- 40 a year, one on the back of each robot arm's cast base.
- Job: close the base's rear window and hold the arm's two power and signal sockets and its battery box.
- Datum: the base's centre line and its foot.
- Base: machined face 176 mm wide, from 36 to 204 mm high; window 124 mm wide, from 54 to 186 mm; four M6 threads at ±75 mm, 50 and 190 mm high.
- Sockets: centred at ±30 mm, 100 mm high; bodies 30 × 50 mm (upright), flanges 42 × 80 mm, M4 screws 35 mm above and below centre.
- Battery box: centred at 163 mm height; body 71 × 35 mm, flange 106 × 42 mm, M4 screws at ±46 mm.
- A cable-grip bracket must be carried on the inner side, 60 mm wide and 3 mm thick, its underside 58 mm above the foot.
- Loads: plugs pushed and pulled by hand. Dust and oil mist.

This is a flat cover with connectors, so I cut it by laser from 4 mm S235. Steel lets the cable-grip bracket be welded straight to the inner face. I have it welded along its underside only: its upper face lies 2 mm below the sockets' lower M4 holes, and a bead there would run into their threads. Keep the bead's legs to 3 mm: the window's lower edge is only 4 mm below the bracket, and a bigger bead would hold the plate off the base. A 3 mm leg leaves 1 mm there. The bracket is a piece of its own, so the program draws only the plate and notes the weld.

The thickness comes from the threads. The connectors' M4 screws go into the plate itself, and 4 mm gives nearly six turns, so no loose nuts are needed behind it.

The outline is 172 × 164 mm. It laps at least 16 mm over the window's edge on every side and stays inside the machined face. Four 6.6 mm holes take the M6 screws.

The socket openings are 32 × 52 mm and the battery opening 72 × 36 mm, which leaves 0.5 to 1 mm round each body. Between the socket and battery openings 19 mm of plate remains; between the two sockets, 28 mm.

With the screws out, plate, sockets and bracket come off the base as one unit, but the arm's cables still run from them up into the turret: free these before you draw the unit right out.

CAD program (CadQuery, mm):

```python
"""Connector plate."""

import cadquery as cq


def grid(us, vs):
    return [(u, v) for u in us for v in vs]


CLEAR = {3: 3.4, 4: 4.5, 5: 5.5, 6: 6.6, 8: 9, 10: 11, 12: 13.5, 16: 17.5}  # ISO 273 medium
BASE_BACK = -200
PLATE_HOLES = grid((-75, 75), (50, 190))
SOCKETS, BATTERY_AT = [(-30, 100), (30, 100)], (0, 163)


def outer_face():
    """The sketch plane on the plate's outer face; its coordinates are y and z."""
    return cq.Workplane("YZ", origin=(BASE_BACK - 4, 0, 0))


# The grip bracket, a piece of its own, is welded to the inner face with its underside at 58: a fillet of 3, along the underside only
plate = outer_face().center(0, 120).rect(172, 164).extrude(4).edges("|X").fillet(10)
plate = plate.cut(outer_face().pushPoints(PLATE_HOLES).circle(CLEAR[6] / 2).extrude(4))

for y, z in SOCKETS:
    plate = plate.cut(outer_face().center(y, z).rect(32, 52).extrude(4).edges("|X").fillet(3))
    plate = plate.cut(outer_face().pushPoints([(y, z - 35), (y, z + 35)]).circle(2).extrude(4))

plate = plate.cut(outer_face().center(*BATTERY_AT).rect(72, 36).extrude(4).edges("|X").fillet(3))
plate = plate.cut(outer_face().pushPoints(grid((-46, 46), BATTERY_AT[1:])).circle(2).extrude(4))

result = plate
```
